Closes the top of a small robot's T-shaped body and covers the front of its nose.

- Datum: midway between the hip axes, at their height; y rearward, z up.
- The tub below has 1.8 mm walls with their rim at z = 16.5. Its crossbar is 146 wide, from y = -0.5 to 55.5; its nose is 49 wide, ends at y = -41.2 and reaches down to z = -28.5.
- M3 screws, all at z = 11.5: into threads in the tub at x = ±15 in front; through the tub's rear wall at x = ±34; through each end wall at y = 39 and 48.
- Load: a 50 N thumb anywhere on top, for instance midway along one half of the crossbar.
- Warm boards underneath need air.
- Comes off for repairs by students, so the threads see repeated use.
- Annual need: 400.

A closed plate would trap the boards' heat, so the 2 mm top is opened into three X trusses with 7 mm bars. Under the bars run ribs 4 mm wide and 1.4 mm high. With 50 N on a crossing, each diagonal takes 25 N over 71 mm: about 49 MPa if its ends turn freely, half that if they are held. A third of the way along a diagonal is worse, as that bar then carries more of the load itself: about 60 MPa with free ends, 33 MPa with held ones. PLA breaks near 50 MPa, so this needs a load test, with the thumb there as well as on the crossing.

It prints top face down, with everything else standing up from the plate. A 1.8 mm face hangs down in front and takes the two nose screws.

The side and rear screws come in through the tub's walls, so tabs reach 9 mm down inside them. At 4.4 mm thick they hold 4 mm brass inserts, which outlast threads cut in plastic. Lips 3.6 mm high, 0.2 mm clear of the crossbar's front and rear walls, locate the lid and stiffen its edge. All four tabs keep the same 0.2 mm from their walls. Set against the walls, the end ones would measure 142.4 mm across, exactly the room between the end walls, and the printed lid would bind; with the gap they measure 142 mm.

The model, in CadQuery:

```python
"""Lid."""

import math
import cadquery as cq

SLIP = 0.2
LEAD_IN = 0.4
CLEAR_3 = 3.3
INSERT_3 = 4
TOP, BODY_H, LID_T, CORNER = 18.5, 47, 2, 1
BOTTOM, RIM_Z = TOP - BODY_H, TOP - LID_T
NOSE_W, NOSE_Y, BAR_W, BAR_Y, BACK_Y = 49, -43, 146, -0.5, 55.5
WALL = 1.8
APRON_T = 1.8
LID_RIB, LID_SPINE, LID_RIB_H, LID_LIP = 4, 7, 1.4, (1.8, 3.6)  # under the lid's bars
TAB_T, TAB_H, TAB_W = 4.4, 9, 8  # the lid's tabs, SLIP inside the walls
END_WINDOW_Y = 43.5
END_SCREW_PITCH = 9
NOSE_SCREW_X, REAR_SCREW_X, LID_SCREW_Z = 15, 34, 11.5
BAR_TRUSS, BAR_TRUSS_AT, NOSE_TRUSS, NOSE_TRUSS_Y, RIB, TRUSS_R = (59, 39), (34.5, 27), (32, 33), -17.5, 7, 2.5
SIDES = (-1, 1)

NOSE_SCREWS = [(s * NOSE_SCREW_X, 0) for s in SIDES]
REAR_SCREWS = [(s * REAR_SCREW_X, 0) for s in SIDES]
END_SCREWS = [(k * END_SCREW_PITCH / 2, 0) for k in SIDES]


def t_outline(front):
    """The body's plan: crossbar and nose."""
    return [
        (-NOSE_W / 2, front),
        (NOSE_W / 2, front),
        (NOSE_W / 2, BAR_Y),
        (BAR_W / 2, BAR_Y),
        (BAR_W / 2, BACK_Y),
        (-BAR_W / 2, BACK_Y),
        (-BAR_W / 2, BAR_Y),
        (-NOSE_W / 2, BAR_Y),
    ]


def x_truss(length, width):
    """Four rounded triangles between two crossed ribs."""
    angle = math.degrees(math.atan2(width, length))
    return (
        cq.Sketch()
        .rect(length, width)
        .rect(2 * length, RIB, angle=angle, mode="s")
        .rect(2 * length, RIB, angle=-angle, mode="s")
        .vertices()
        .fillet(TRUSS_R)
        .reset()
    )


trusses = (BAR_TRUSS, [(s * BAR_TRUSS_AT[0], BAR_TRUSS_AT[1]) for s in SIDES]), (NOSE_TRUSS, [(0, NOSE_TRUSS_Y)])
rim = cq.Workplane("XY", origin=(0, 0, RIM_Z))

lid = (
    rim.polyline(t_outline(NOSE_Y))
    .close()
    .extrude(LID_T)
    .edges("|Z")
    .fillet(CORNER)
    .faces(">Z")
    .edges()
    .chamfer(0.6)
)

apron = (
    rim.moveTo(0, NOSE_Y + APRON_T / 2)
    .rect(NOSE_W, APRON_T)
    .extrude(BOTTOM - RIM_Z)
    .edges("|Z and <Y")
    .fillet(CORNER)
)
lid = lid.union(apron)

rear_tabs = (
    rim.pushPoints([(s * REAR_SCREW_X, BACK_Y - WALL - SLIP - TAB_T / 2) for s in SIDES])
    .rect(TAB_W, TAB_T)
    .extrude(-TAB_H)
    .faces("<Z")
    .edges()
    .chamfer(LEAD_IN)
)
end_tabs = (
    rim.pushPoints([(s * (BAR_W / 2 - WALL - SLIP - TAB_T / 2), END_WINDOW_Y) for s in SIDES])
    .rect(TAB_T, END_SCREW_PITCH + TAB_W)
    .extrude(-TAB_H)
    .faces("<Z")
    .edges()
    .chamfer(LEAD_IN)
)
lid = lid.union(rear_tabs).union(end_tabs)

for (length, width), places in trusses:
    for way in SIDES:
        angle = way * math.degrees(math.atan2(width, length))
        lid = lid.union(
            rim.pushPoints(places)
            .slot2D(math.hypot(length, width) + LID_RIB, LID_RIB, angle)
            .extrude(-LID_RIB_H)
        )
spine_y = (NOSE_TRUSS_Y + NOSE_TRUSS[1] / 2 + BAR_TRUSS_AT[1] - BAR_TRUSS[1] / 2) / 2
lid = lid.union(rim.moveTo(0, spine_y).rect(NOSE_TRUSS[0] + LID_RIB, LID_SPINE).extrude(-LID_RIB_H))
lid = lid.union(rim.moveTo(0, BAR_TRUSS_AT[1]).rect(LID_SPINE, BAR_TRUSS[1] + 2 * LID_RIB).extrude(-LID_RIB_H))

# Lips inside the crossbar's front and rear walls locate the lid and stiffen its rim
inset = WALL + SLIP + LID_LIP[0] / 2
for y, length in ((BAR_Y + inset, BAR_W - 2 * inset), (BACK_Y - inset, 2 * REAR_SCREW_X)):
    lid = lid.union(rim.moveTo(0, y).rect(length, LID_LIP[0]).extrude(-LID_LIP[1]))

for size, places in trusses:
    for x, y in places:
        lid = lid.cut(cq.Workplane("XY", origin=(x, y, RIM_Z)).placeSketch(x_truss(*size)).extrude(LID_T))

lid = lid.cut(
    cq.Workplane("XZ", origin=(0, NOSE_Y, LID_SCREW_Z))
    .pushPoints(NOSE_SCREWS)
    .circle(CLEAR_3 / 2)
    .extrude(-APRON_T)
)
lid = lid.cut(
    cq.Workplane("XZ", origin=(0, BACK_Y, LID_SCREW_Z))
    .pushPoints(REAR_SCREWS)
    .circle(INSERT_3 / 2)
    .extrude(WALL + SLIP + TAB_T)
)
for s in SIDES:
    lid = lid.cut(
        cq.Workplane("YZ", origin=(s * BAR_W / 2, END_WINDOW_Y, LID_SCREW_Z))
        .pushPoints(END_SCREWS)
        .circle(INSERT_3 / 2)
        .extrude(-s * (WALL + SLIP + TAB_T))
    )

result = lid
```
